This piece carries the thigh's pitch joint and its drive in a walking robot's right hip. Datum: the pitch axis, running across, and the leg's mid-plane. One a year.

- The thigh's fork has its inner faces 24.5 mm either side. Two bushes, 9 mm outside, carry it and need 3.5 mm between the sheets.
- Motor: parallel, 30.4 mm above; 16 mm can, 8 mm boss, two M2 screws 13 mm apart fore and aft. The pinion faces outward; the can sticks out inward.
- Behind, at 13 mm, lies the hip carrier's flat sheet. The roll axis crosses it 30.4 mm up. Round that axis are four M3 screws on a 26 mm circle, two 4 mm pins at 12 mm either side, and on it a 4 mm passage for a hex driver.
- Two M3 ties: 12.5 mm either side, 13.4 mm up.
- Sensor bracket: one M3 screw behind, 8 mm inward, at axis height.
- The inner bush takes 100 N at each step.

Two bushes in line and a flat back call for a U, folded from 2 mm 5052. Its cheeks are 42 mm apart outside, which leaves the 3.5 mm gap to the fork. After folding, both 9 mm bush seats are reamed in line together with the motor's 8.03 mm seat, because bending would move holes cut in the flat.

The outer cheek rises to 43 mm to hold the motor. The inner one ends at 12 mm, so the can passes over it.

That short cheek carries the 100 N. If its bend also ended at 12 mm, it would stop below the tie at 13.4. A heel 8 mm deep therefore takes the bend up to 18 mm, past the tie, and runs into the back in a 1 mm radius, so that no sharp notch starts a crack.

The pin holes are drilled in the same jig as the seats, since they carry the roll torque without play.

CAD program (build123d, mm):

```python
"""Right hip housing."""

from math import cos, radians, sin
from build123d import *

SHEET, BEND = 2, 2  # all sheet, and its inside bend radius
SLIM = 12
M2_HOLE, M3_HOLE, M4_HOLE = 2.4, 3.4, 4.3
MODULE = 1
SHIFT = 0.4
PINION_TEETH, WHEEL_TEETH = 10, 50
CENTRES = MODULE * ((PINION_TEETH + WHEEL_TEETH) / 2 + SHIFT)
WHEEL_PCD = 26
ROLL_DOWEL = 4
ROLL_DOWEL_X = 12
BUSH_D = 9
MOTOR_BOSS = 8
MOTOR_PCD = 13
MOTOR_SEAT = MOTOR_BOSS + 0.03
HOUSING_X, HOUSING_BACK, HOUSING_FRONT = 21, 13, 12
HOUSING_LOW, HOUSING_TOP, IDLER_TOP, WEB_EDGE = 15, 43, 12, 16
HEEL_H, HEEL_L, HEEL_R = 6, 8, 1  # at the hip the idler cheek carries the standing leg, so its bend rises past the tie and ends in a radius
GUARD_X, GUARD_LOW, GUARD_DEPTH, GUARD_TIE = 48, 18, 12, 38
KNEE_BOLTS = (18, 36)
SENSOR_SCREW = 8
TIES = (12.5, -17)
UPRIGHT_X = 96
TORSO_W = 2 * UPRIGHT_X + SLIM
TIE_EDGE = 4
Z = Vector(0, 0, 1)


def folded(*corners):
    """The section of a sheet folded square, whose middle runs through these corners."""
    points = [Vector(corner) for corner in corners]
    lefts = [Z.cross(b - a).normalized() * (SHEET / 2) for a, b in zip(points, points[1:])]
    shifts = [lefts[0], *(a + b for a, b in zip(lefts, lefts[1:])), lefts[-1]]
    with BuildSketch() as section:
        Polygon(*[p - s for p, s in zip(points, shifts)], *[p + s for p, s in zip(points, shifts)][::-1], align=None)
        for point, before, after in zip(points[1:], lefts, lefts[1:]):
            inward = (before + after) * (1 if before.cross(after).Z > 0 else -1)
            fillet(section.vertices().sort_by_distance(point - inward)[0], BEND + SHEET)
            fillet(section.vertices().sort_by_distance(point + inward)[0], BEND)
    return section.sketch


def circle_points(diameter, start):
    return [(diameter / 2 * cos(radians(a)), diameter / 2 * sin(radians(a))) for a in range(start, start + 360, 90)]


def drill(plane, diameter, points, depth=None):
    """Holes square to a plane: right through, or so deep behind it."""
    with BuildSketch(plane) as holes:
        with Locations(*points):
            Circle(diameter / 2)
    extrude(holes.sketch, amount=-depth if depth else TORSO_W, both=not depth, mode=Mode.SUBTRACT)


def roll_dowels():
    """Across and up from the roll axis."""
    return [(k * ROLL_DOWEL_X, 0) for k in (-1, 1)]


def housing(gear, knee):
    """About the joint's axis, which is x; gear: the side of the motor's cheek. The web is behind at the hip and in front at the knee."""
    web = -1 if knee else 1
    x, y, front = gear * (HOUSING_X - SHEET / 2), web * (HOUSING_BACK - SHEET / 2), -web * HOUSING_FRONT
    guard = -gear * (GUARD_X - SHEET / 2)
    heel, bend_top = HOUSING_BACK - HEEL_L, IDLER_TOP + (0 if knee else HEEL_H)
    cheek = Plane.YZ.offset(gear * (HOUSING_X - SHEET / 2) + SHEET / 2)
    with BuildPart() as box:
        extrude(Plane.XY.offset(-HOUSING_LOW) * folded((x, front), (x, y), (-gear * WEB_EDGE, y)), amount=HOUSING_LOW + HOUSING_TOP, dir=Z)
        extrude(Plane.XY.offset(-HOUSING_LOW) * folded((0, y), (-x, y), (-x, front)), amount=HOUSING_LOW + bend_top, dir=Z)
        if knee:
            extrude(Plane.XY.offset(GUARD_LOW) * folded((0, y), (guard, y), (guard, web * (HOUSING_BACK - GUARD_DEPTH))), amount=HOUSING_TOP - GUARD_LOW, dir=Z)
        else:
            with BuildSketch(Plane.YZ.offset(-x)):
                Polygon((front, IDLER_TOP), (heel - HEEL_H, IDLER_TOP), (heel, bend_top), (front, bend_top), align=None)
            extrude(amount=SHEET / 2, both=True, mode=Mode.SUBTRACT)
            with BuildSketch(Plane.XZ.offset(-y)):
                with Locations((-gear * (WEB_EDGE + HEEL_R), bend_top + HEEL_R)):
                    Rectangle(HEEL_R, HEEL_R, align=(Align.MIN if gear > 0 else Align.MAX, Align.MAX))
                    Circle(HEEL_R, mode=Mode.SUBTRACT)
            extrude(amount=SHEET / 2, both=True)
        corners = box.edges().filter_by(Axis.X).filter_by_position(Axis.Y, front, front)
        fillet(corners.filter_by_position(Axis.Z, -HOUSING_LOW, IDLER_TOP), 10)
        fillet(box.edges().filter_by(Axis.X).filter_by_position(Axis.Y, front, front).sort_by(Axis.Z)[-1], 3)
        drill(Plane.YZ, BUSH_D, [(0, 0)])
        drill(cheek, MOTOR_SEAT, [(0, CENTRES)], SHEET)
        drill(cheek, M2_HOLE, [(k * MOTOR_PCD / 2, CENTRES) for k in (-1, 1)], SHEET)  # clear of the wheel, for the key
        drill(Plane.XZ, M3_HOLE, [(-gear * SENSOR_SCREW, 0)])
        if knee:
            drill(Plane.XZ, M3_HOLE, [(0, z) for z in KNEE_BOLTS])
            drill(Plane.YZ.offset(guard + SHEET / 2), M3_HOLE, [(web * (HOUSING_BACK - GUARD_DEPTH + TIE_EDGE), GUARD_TIE)], SHEET)
            with BuildSketch(cheek):  # the guard bars the motor's way in, so its shaft enters by this slot
                with Locations((0, (CENTRES + HOUSING_TOP) / 2)):
                    Rectangle(M4_HOLE, HOUSING_TOP - CENTRES)
            extrude(amount=-SHEET, mode=Mode.SUBTRACT)
        else:
            drill(Plane.XZ, M3_HOLE, [(u, CENTRES + v) for u, v in circle_points(WHEEL_PCD, 45) + [(k * TIES[0], TIES[1]) for k in (-1, 1)]])
            drill(Plane.XZ, ROLL_DOWEL, [(u, CENTRES + v) for u, v in roll_dowels()])
            drill(Plane.XZ, M4_HOLE, [(0, CENTRES)])  # lets the driver through to the front pivot's screw
    return box.part


def make_left_hip_housing():
    return housing(1, knee=False)


result = mirror(make_left_hip_housing(), Plane.YZ)
```
